The inner wall of a cart's cabinet, needed on both sides: 40 a year. It stands on edge behind an outer panel of 458 by 722, whose foot has a notch 408 wide and 22 high.

Positions are depth from a line 9 inside the panel's door-side edge, then height from the foot:

- Two 20 mm square beams with 3 mm corner radii pass through at 70 and 370, centred 46.5 up. The wall hangs on them.
- 4.2 mm screws: floor ledge (120 and 320, 49); cross rails (10 and 32, at 541.5 and 712.5); back rail (436.5, 714.5); outer panel (44 and 400, at 90, 220, 450 and 664).
- 4 mm rivets at 433, 80, 370 and 660 up.
- Magnet catches, 2.9 mm screws at 22.5 and 33.5: left wall 335, 600 and 697 up; right wall 600 only.
- Plastic ledges and runners are cemented on and bring 125 N.
- Wiped inside with disinfectant.

Everything that meets this wall is flat, so it can be a plain sheet. ABS, 2.5 mm thick, can be solvent-cemented to ledges and runners of the same plastic, and leaves a smooth face to wipe. Laser cutting makes the outline and all holes in one go, without a tool.

The outline follows the outer panel, with its notch at the foot. The two windows for the beams measure 20.3 and are set so that their upper edges lie on the beams, with the play below. With half of 125 N on each beam, the edge bears on the 14 mm flat between the beam's round corners: 62 / (14 × 2.5) = 1.8 MPa, against a yield strength of about 40.

A flat sheet has no hand if its holes suit both sides. So each wall gets the catch holes of the left one, and on the right the four spare ones are plugged. That leaves one drawing and no mix-ups.

The part in CadQuery (millimetres):

```python
"""Side liner. The inner wall of a side. Its x runs along the cabinet's depth, its y upward from the ground; the wall's foot is at y = 340."""

import cadquery as cq

SIDES = (1, -1)  # right, left
PLAY = 0.3
CLEAR = {2.9: 3.2, 3: 3.4, 3.5: 3.9, 4: 4.2, 4.2: 4.6, 5: 5.5, 6: 6.6}
POST_YS = (70, 370)
CABINET_D = 440
CABINET_Z = 340
CABINET_H = 760
TOP_Z, CAP_H, PANEL = CABINET_Z + CABINET_H, 38, 2.5
CAP_Z = TOP_Z - CAP_H
STILE_BEVEL = 9
SIDE_H = CAP_Z - CABINET_Z
BACK_Y = CABINET_D + STILE_BEVEL - 2 * PANEL
FOOT_W, FOOT_H = 16, 22
BASE_Z, BASE_WALL = 400, 3.5
BEARER = 20
BEARER_Z = BASE_Z - BASE_WALL - BEARER
BATTEN = 15
LEDGE_SCREWS = 200
ANGLE = 20
RIVET_ZS = (420, 710, 1000)
CROSS_H = 19
CROSS_SCREW_YS = (10, 32)
MID_Z, HEAD_Z = 872, CAP_Z - CROSS_H
DRAWER_BACK = 12
STRIKE_T = 1.5
CATCH_Y, CATCH_SCREWS = DRAWER_BACK + STRIKE_T, (9, 20)
CATCHES = [(-1, 675), (-1, 940), (1, 940), (-1, 1037)]  # side, height: door, drawer twice, board
SIDE_SCREWS = [(y, z) for z in (1004, 790, 560, 430) for y in (44, 400)]  # depth, height of the outer panel's screws, driven from inside
LEDGE_Z = BASE_Z - BASE_WALL - BATTEN / 2
RIVET_IN = ANGLE / 2 + 1
FRAME_SCREWS = [  # depth, height on each liner: floor ledge, middle rail, head rail, back rail
    *((CABINET_D / 2 + s * LEDGE_SCREWS / 2, LEDGE_Z) for s in SIDES),
    *((y, z + CROSS_H / 2) for z in (MID_Z, HEAD_Z) for y in CROSS_SCREW_YS),
    (BACK_Y - BATTEN / 2, CAP_Z - BATTEN / 2),
]
CATCH_ZS = sorted({z for _, z in CATCHES})

liner = (
    cq.Workplane("XY")
    .center(CABINET_D / 2, CABINET_Z + SIDE_H / 2)
    .rect(CABINET_D + 2 * STILE_BEVEL, SIDE_H)
    .extrude(PANEL)
    .edges("|Z")
    .fillet(2)
)
foot = (
    cq.Workplane("XY")
    .center(CABINET_D / 2, CABINET_Z)
    .rect(CABINET_D - 2 * FOOT_W, 2 * FOOT_H)
    .extrude(PANEL)
    .edges("|Z")
    .fillet(6)
)
bearers = (
    cq.Workplane("XY")
    .pushPoints([(y, BEARER_Z + BEARER / 2 - 0.15) for y in POST_YS])
    .rect(BEARER + PLAY, BEARER + PLAY)
    .extrude(PANEL)
    .edges("|Z")
    .fillet(2)
)
liner = liner.cut(foot).cut(bearers)

catch_holes = [(CATCH_Y + y, z) for y in CATCH_SCREWS for z in CATCH_ZS]
for d, places in ((CLEAR[4.2], FRAME_SCREWS + SIDE_SCREWS), (CLEAR[4], [(BACK_Y - RIVET_IN, z) for z in RIVET_ZS]), (CLEAR[2.9], catch_holes)):
    liner = liner.cut(cq.Workplane("XY").pushPoints(places).circle(d / 2).extrude(PANEL))

result = liner
```
